For the motor of a toy car we need the small gear on its shaft, 50,000 a year.

Measure from the free end of the shaft, which is 2 mm across; 6.9 mm of it is clear of the motor's support. The mating gear has 50 teeth of module 0.5, 20 degrees, and turns between 1.05 and 2.55 mm from the shaft's end, floating 0.35 mm either way. Its tips are 26 mm across and its roots 23.5 mm. It is moulded in PP, with teeth 0.1 mm thinner than standard. The centres are 15.65 mm apart, and with all bearing play 15.48 to 15.83 mm. The reduction should be a little over 4.

The motor runs at up to 9,000 rpm and gives 2.6 mN m at stall. Pupils press the part on by hand, flush with the shaft's end, with no more than 100 N. Bores from our shop scatter by up to 0.07 mm. It runs dry.

Twelve teeth give 50 / 12 = 4.17. So few teeth would be undercut at 20 degrees, so I shift the profile outwards by 0.3 modules. That also brings the working centres to 15.65 mm.

The centres can close to 15.48 mm, so the roots are 1.5 modules deep and the teeth 0.06 mm thinner. With the 0.1 mm taken off the gear's teeth, that leaves about 0.03 mm of backlash at the closest centres. The tips measure 7.3 mm. A length of 5 mm covers the gear at both ends of its float.

It is moulded in acetal, which runs well dry against other plastics. A plain bore would be loose or too tight with that scatter. Mine is 2.1 mm, with four crush ribs 0.25 mm wide on a 1.92 mm circle. They are 2 mm long and sit behind a plain pilot that lines the pinion up first. Yielding at 95 MPa, they cap the push at 4 × 0.25 × 2 × 95 × 0.3 = 57 N, and hold 57 mN m.

CAD program (FreeCAD, mm):

```python
"""Pinion. z = 0 is its end toward the motor, which goes onto the shaft first; the shaft's free end is at z = 5."""

import FreeCAD as App
import Part
from FreeCAD import Vector
from math import acos, asin, cos, pi, radians, sin, sqrt, tan

BORE_D, PRESS_D, CRUSH_RIBS, CRUSH_RIB_W = 2.1, 1.92, 4, 0.25
PINION_GRIP = 2
LEAD_IN = 0.3
MODULE, PRESSURE_ANGLE = 0.5, 20
DEDENDUM = 1.5  # modules; deep roots and thinned teeth run free on centres that vary
PINION_TEETH, PINION_SHIFT, PINION_THINNING, PINION_L = 12, 0.3, 0.06, 5
ROOT_R = 0.15


def polar(r, angle):
    return Vector(r * cos(angle), r * sin(angle), 0)


def spur(teeth, thinning, shift=0):
    """Involute teeth of the common module, one of them along +x."""
    alpha, pitch_r = radians(PRESSURE_ANGLE), MODULE * teeth / 2
    base_r, root_r, tip_r = pitch_r * cos(alpha), pitch_r + MODULE * (shift - DEDENDUM), pitch_r + MODULE * (shift + 1)
    thickness = MODULE * (pi / 2 + 2 * shift * tan(alpha)) - thinning

    def flank_angle(r, tooth, side):
        roll = acos(min(base_r / r, 1))
        return 2 * pi * tooth / teeth + side * (thickness / (2 * pitch_r) + tan(alpha) - alpha - tan(roll) + roll)

    def flank(r, tooth, side):
        return polar(r, flank_angle(r, tooth, side))

    # The root fillets touch the radial part of the flanks at fillet_r, and the root circle at fillet_angle from it
    fillet_r = sqrt((root_r + ROOT_R) ** 2 - ROOT_R ** 2)
    fillet_angle = asin(ROOT_R / (root_r + ROOT_R))
    edges = []
    for k in range(teeth):
        for side in (-1, 1):
            curve = Part.BSplineCurve()
            curve.interpolate([flank(base_r + (tip_r - base_r) * (n / 4) ** 1.5, k, side) for n in range(5)])
            edges.append(curve.toShape())
            edges.append(Part.LineSegment(flank(fillet_r, k, side), flank(base_r, k, side)).toShape())

            root_angle = flank_angle(root_r, k, side) + side * fillet_angle
            centre = polar(root_r + ROOT_R, root_angle)
            start, end = flank(fillet_r, k, side), polar(root_r, root_angle)
            toward_corner = (start - centre) + (end - centre)
            toward_corner.normalize()
            edges.append(Part.Arc(start, centre + toward_corner * ROOT_R, end).toShape())
        edges.append(Part.Arc(flank(tip_r, k, -1), polar(tip_r, 2 * pi * k / teeth), flank(tip_r, k, 1)).toShape())
        a = flank_angle(root_r, k, 1) + fillet_angle
        b = flank_angle(root_r, k + 1, -1) - fillet_angle
        edges.append(Part.Arc(polar(root_r, a), polar(root_r, (a + b) / 2), polar(root_r, b)).toShape())
    return Part.Face(Part.Wire(Part.sortEdges(edges)[0]))


def press_bore(length, grip):
    """A bore with lead-ins, whose crush ribs grip a 2 mm shaft over its far part."""
    clear, crest, end = BORE_D / 2, PRESS_D / 2, length - LEAD_IN
    mouth_r = clear + LEAD_IN

    # One rib, with its sloped start carried on into the wall
    rib_z = end - grip - 2 * LEAD_IN
    rib = Part.makeBox(mouth_r, CRUSH_RIB_W, length - rib_z, Vector(-mouth_r, -CRUSH_RIB_W / 2, rib_z))
    rib = rib.cut(Part.makeCylinder(crest, length))
    rib = rib.cut(Part.makeCone(2 * clear - crest, crest, 2 * LEAD_IN, Vector(0, 0, rib_z)))
    ribs = [rib.rotated(Vector(0, 0, 0), Vector(0, 0, 1), 360 * i / CRUSH_RIBS) for i in range(CRUSH_RIBS)]
    bore = Part.makeCylinder(clear, length).cut(ribs)

    # Lead-ins, as full cones whose points lie inside the bore
    near = Part.makeCone(mouth_r, 0, mouth_r)
    far_h = mouth_r * LEAD_IN / (mouth_r - crest)
    far = Part.makeCone(0, mouth_r, far_h, Vector(0, 0, length - far_h))
    return bore.fuse([near, far])


pinion = spur(PINION_TEETH, PINION_THINNING, PINION_SHIFT).extrude(Vector(0, 0, PINION_L))
pinion = pinion.cut(press_bore(PINION_L, PINION_GRIP))

result = pinion
Part.show(result)
```
